On a watch buckle, the tongue passes through a hole in the strap and rests on the frame. Origin: the axis of the buckle's 1.8 mm spring bar, on which it must swing; x runs along the strap, y away from the wrist.

- The short strap's end is notched round the bar, 1.8 mm wide and 2.2 mm to each side along x.
- The strap to be held lies from y = 2.0 to 5.0 mm. Its hole is a slot, 3 mm along x and 2 mm wide, centred at x = 5.7.
- The frame is tilted up by 28 degrees about the bar. Its upper face lies 1.3 mm above its own middle plane, and its end bar spans 13.4 to 15.6 mm from the axis.

The strap pulls with 50 N toward +x. Skin and sweat, no lead; red-gold colour. 300 a year.

A straight tongue from the bar to the frame's top would cross the strap at a flat angle and need a much longer hole. This one is cranked: nearly flat to x = 4.4, then steeply up through the slot, then along the frame's upper face to the end bar. In the slot it takes about 2.7 of the 3 mm.

The profile is laser-cut from 1.5 mm phosphor bronze, which is free of lead, then drilled, tumbled, polished and given 5 microns of gold. Cutting it from the side gives the crank without bending. The 1.5 mm thickness fits the 1.8 mm notch.

The eye is 3.4 mm across with a 1.9 mm hole for the bar. The arm is 1.2 mm deep. A 50 N pull about 3.5 mm above the bar presses the tip on the frame with 12 N; over 7.7 mm that gives 93 N mm / 0.36 mm³, about 260 MPa. This calls for hard-rolled bronze, not annealed.

CAD program (FreeCAD, mm):

```python
"""Tongue."""

import math

import FreeCAD as App
import Part
from FreeCAD import Vector

BUCKLE_L = 14.5
BUCKLE_WIRE = 2.2
BUCKLE_T = 2.6
BUCKLE_TILT = 28
TONGUE_T, TONGUE_W, TONGUE_EYE, TONGUE_HOLE = 1.5, 1.2, 1.7, 1.9
TONGUE_KNEE = (4.4, 0.5)
TONGUE_BEND = 8.8


def corner_arc(before, corner, after, radius):
    """Arc of the given radius that rounds the corner between two lines."""
    a = (before - corner).normalize()
    b = (after - corner).normalize()
    half = a.getAngle(b) / 2
    reach = radius / math.tan(half)
    middle = corner + (a + b).normalize() * (radius / math.sin(half) - radius)
    return Part.Arc(corner + a * reach, middle, corner + b * reach).toShape()


tilt = App.Rotation(Vector(0, 0, 1), BUCKLE_TILT)
on_bar = [
    tilt.multVec(Vector(x, (BUCKLE_T + TONGUE_W) / 2, 0))
    for x in (TONGUE_BEND, BUCKLE_L + BUCKLE_WIRE / 4)
]
start, knee, bend, tip = [Vector(0, 0, 0), Vector(*TONGUE_KNEE, 0), *on_bar]
knee_arc = corner_arc(start, knee, bend, TONGUE_T)
bend_arc = corner_arc(knee, bend, tip, TONGUE_T)
path = Part.Wire([
    Part.LineSegment(start, knee_arc.Vertexes[0].Point).toShape(),
    knee_arc,
    Part.LineSegment(knee_arc.Vertexes[-1].Point, bend_arc.Vertexes[0].Point).toShape(),
    bend_arc,
    Part.LineSegment(bend_arc.Vertexes[-1].Point, tip).toShape(),
])

outline = path.makeOffset2D(TONGUE_W / 2)
tongue = Part.Face(outline.Wires[0]).extrude(Vector(0, 0, TONGUE_T))
eye = Part.makeCylinder(TONGUE_EYE, TONGUE_T)
hole = Part.makeCylinder(TONGUE_HOLE / 2, TONGUE_T)

result = tongue.fuse(eye).cut(hole).removeSplitter()
Part.show(result)
```
